One clamp of the pipe welder is normally tied to the fixed clamp beside it by a bar on each side. For elbows and tees the operator takes the bars off, slides the clamp along and ties it to its other neighbour instead.

Datum: the bolt in the fixed clamp. The other clamp's bolt is 220 mm away on the same line. Both are M12, with 24 mm washers, on flat bosses of 31 mm diameter. An end plate stands 23 mm beyond the datum, on the side away from the second bolt. On one side of the machine a hydraulic coupler, 25 mm across, sticks out through the bar's plane. It stands 42 mm beyond the other neighbour's bolt, on the side away from the sliding clamp. The bar must come off upward with the bolts only slackened. For fittings, we want some choice of spacing between 70 and 150 mm.

Joining puts 2.45 kN in each bar, along the line of the bolts. A stall at full pressure puts in 14 kN, and the bar must not yield. Thicker bars bend the bolts more. 800 a year, outdoors.

Lifting off without removing bolts means open notches instead of holes, and a notched bar is loaded off-centre. I cut notches 13 mm wide from below, with round ends on the bolt line. In a bar 32 mm high, set 11.5 mm below that line, 14 mm remains above each notch, centred 13.5 mm from the force.

At 10 mm thick and 14 kN, that is 14,000/140 = 100 N/mm² of direct stress plus 189,000/327 = 579 of bending: 679 before the notch's own effect. Mild or structural steel would yield. Wear plate of 450 HB yields at about 1,200, and lets me stay at 10 mm, which keeps the bolts' lever short.

Two more notches, 40 mm to each side of the middle, give spacings of 70 and 150 mm, with an end notch on the other neighbour's bolt. The two inner notches are 80 mm apart but can't be used together: the bar would run 90 mm past that bolt, and the coupler leaves only 29. The bar is 260 mm long and ends 3 mm short of the end plate.

A flat profile in hard plate is laser work; tumbling and powder coat finish it.

The model, in FreeCAD:

```python
"""Link bar. Its origin is on the line of the bolts, midway between them and 110 mm from the datum; the notches open downward."""

import FreeCAD as App
import Part
from FreeCAD import Vector

CLAMP_X = (-365, -73, 159, 379)  # the first two travel
CLEAR = {6: 6.6, 8: 9, 10: 11, 12: 13}
BOSS_THREAD = 12
LINK_T = 10
BAR_CORNER = 5
LINK_L, LINK_H, LINK_BELOW, LINK_INNER = 260, 32, 11.5, 40
LINK_PITCH = CLAMP_X[3] - CLAMP_X[2]


def notch(x):
    r = CLEAR[BOSS_THREAD] / 2
    right, left = Vector(x + r, 0, 0), Vector(x - r, 0, 0)
    down = Vector(0, -LINK_H, 0)
    arc = Part.Arc(right, Vector(x, r, 0), left).toShape()
    sides = Part.makePolygon([left, left + down, right + down, right])
    return Part.Face(Part.Wire([arc] + sides.Edges)).extrude(Vector(0, 0, LINK_T))


bar = Part.makeBox(LINK_L, LINK_H, LINK_T, Vector(-LINK_L / 2, -LINK_BELOW, 0))
bar = bar.makeFillet(BAR_CORNER, [e for e in bar.Edges if e.BoundBox.ZLength > LINK_T / 2])
for x in (-LINK_PITCH / 2, -LINK_INNER, LINK_INNER, LINK_PITCH / 2):
    bar = bar.cut(notch(x))

result = bar
Part.show(result)
```
